Under the end of a camera boom is a bay with the plug of the camera head. I need a lid for it, 200 a year, that a technician can remove to unplug the head.

Take x forward from the boom's end axis and y across. The underside is flat only from x = 0 on; behind that it curves upward. It spans y = -48 to 4 as far as x = 50, and y = -22 to 4 beyond. A slot for the boom's gas spring, y = -40 to -26, cuts through it from behind as far as x = 6; the spring itself stays clear of the flat. The bay lies within x = 11 to 46 and y = -44 to -7. A lead channel, y = -18 to 0, runs from it to x = 84. M3 threads are at (5.5, -44) and (26, -1.5).

The head turns about x = 103, y = -9. Its housing has a radius of 39 mm and dips below the underside, in the lid's way. Expect splashes and wiping, but no load.

With no load, a flat sheet will do: 2 mm aluminium 5052, laser cut and powder coated white. Two M3 screws hold it, through 3.4 mm holes.

The outline follows the underside, so no edge overhangs its outside. Only at the spring's slot does the rear edge stand free, by 5.5 mm; there the lid lies on the 5 mm of metal between slot and bay. It starts at x = 0.5, just where the flat begins; further back it would stand off the curve. A tongue, 26 mm wide, covers the lead channel. It has to stop at x = 62, because the turning housing comes to x = 64. That leaves 2 mm of air, and from there the housing itself hides the channel.

The lid overlaps the bay by at least 4 mm on the outer sides. Its inside corner has the 6.5 mm radius of a milled edge, and the outside corners are rounded to 2 mm for the hand that wipes them.

The model, in FreeCAD:

```python
"""Bay cover."""

import FreeCAD as App
import Part
from FreeCAD import Vector
from math import sin, tan

DRUM_R = 50
DRUM = (-48, 4)
PAN_X = 103
PAN_Y = -9
HEAD_R = 39


def corner_edges(corners):
    """Lines through corners (u, v, radius), with those corners rounded."""
    points, runs = [Vector(u, v, 0) for u, v, radius in corners], []
    for k, (corner, p) in enumerate(zip(corners, points)):
        radius = corner[2]
        a = (points[k - 1] - p).normalize()
        b = (points[(k + 1) % len(points)] - p).normalize()
        half = a.getAngle(b) / 2
        middle = (a + b).normalize()
        runs.append((p + a * (radius / tan(half)), p + middle * (radius / sin(half) - radius), p + b * (radius / tan(half))))
    edges = []
    for k, run in enumerate(runs):
        ahead = runs[(k + 1) % len(runs)][0]
        edges.append(Part.Arc(*run).toShape())
        edges.append(Part.LineSegment(run[-1], ahead).toShape())
    return edges


def plate(edges, thickness):
    return Part.Face(Part.Wire(edges)).extrude(Vector(0, 0, thickness))


BAY_SCREWS = [(5.5, -44), (26, -1.5)]


def make_bay_cover():
    """It closes the bay and its channel as far as the head's covers."""
    tongue, rear, thickness = PAN_X - HEAD_R - 2, 0.5, 2
    edge = corner_edges([
        (rear, DRUM[0], 2),
        (DRUM_R, DRUM[0], 2),
        (DRUM_R, PAN_Y - 13, 6.5),
        (tongue, PAN_Y - 13, 2),
        (tongue, DRUM[1], 2),
        (rear, DRUM[1], 2),
    ])
    holes = [Part.makeCylinder(3.4 / 2, thickness + 2, Vector(x, y, -1)) for x, y in BAY_SCREWS]
    return plate(edge, thickness).cut(holes)


result = make_bay_cover()
Part.show(result)
```
